Eight cables and an air hose rise through the hollow waist of a palletizing robot. Just above it they must be held to the turning frame, so that all the twist stays in the loose length below.

A rubber grommet grips the lines. It snaps into a round hole of 89 mm in sheet 1.9 mm thick, centred on the waist axis. The frame offers two milled bosses with M6 threads, 82 mm either side of the axis and level with each other, 10 mm above the end of the waist's tube. The frame turns ±165°, so the holder feels a reversing twist and the weight of a few kilograms of harness. Water can run down the lines. Quantity: 1,500 a year.

The grommet sets the sheet at 1.9 mm and the hole at 89 mm. What is left to design is the strip around that hole.

A flat strip would be weakest beside the hole, where little more than 14 mm of sheet remains on each side. Both long edges are therefore bent up to 18 mm, which makes a channel 118 mm wide and stiffens it exactly there. They point up, away from the waist's tube.

The length is 188 mm, 12 mm beyond each screw. The two screw holes are 7 mm, so the grommet can be centred over the waist before the M6 screws are tightened. Stainless 304, laser cut, bent and tumbled, needs no paint in the wet, and tumbling takes the sharp edge off the hole that the rubber is pushed through.

The model, in build123d:

```python
"""Harness bracket."""

from math import cos, radians, sin
from build123d import *

SHEET = 1.9
BEND_R = 2.5
GROMMET_D = 89
BRACKET_SPAN = 164


def polar(r, angle):
    return r * cos(radians(angle)), r * sin(radians(angle))


def around(r, angles, z=0):
    return [Pos(*polar(r, a), z) for a in angles]


def evenly(count, first=0):
    return [first + 360 * k / count for k in range(count)]


def disc(d, z0, z1):
    return Solid.make_cylinder(d / 2, z1 - z0, Plane.XY.offset(z0))


def bent(path, thick=SHEET):
    """The section of a sheet that is bent along a centre line."""
    with BuildSketch() as section:
        with BuildLine():
            FilletPolyline(*path, radius=BEND_R + thick / 2)
        trace(line_width=thick)
    return section.sketch


HALF = SHEET / 2
BRACKET_PATH, BRACKET_LONG = [(-58, 18), (-58, HALF), (58, HALF), (58, 18)], BRACKET_SPAN + 24
BRACKET_HOLES = [([Location()], GROMMET_D), (around(BRACKET_SPAN / 2, evenly(2)), 7)]


def pierce(places, d):
    add([at * disc(d, -6, 6) for at in places], mode=Mode.SUBTRACT)


with BuildPart() as bracket:
    extrude(Plane.YZ * bent(BRACKET_PATH), BRACKET_LONG / 2, both=True)
    for row in BRACKET_HOLES:
        pierce(*row)

result = bracket.part
```
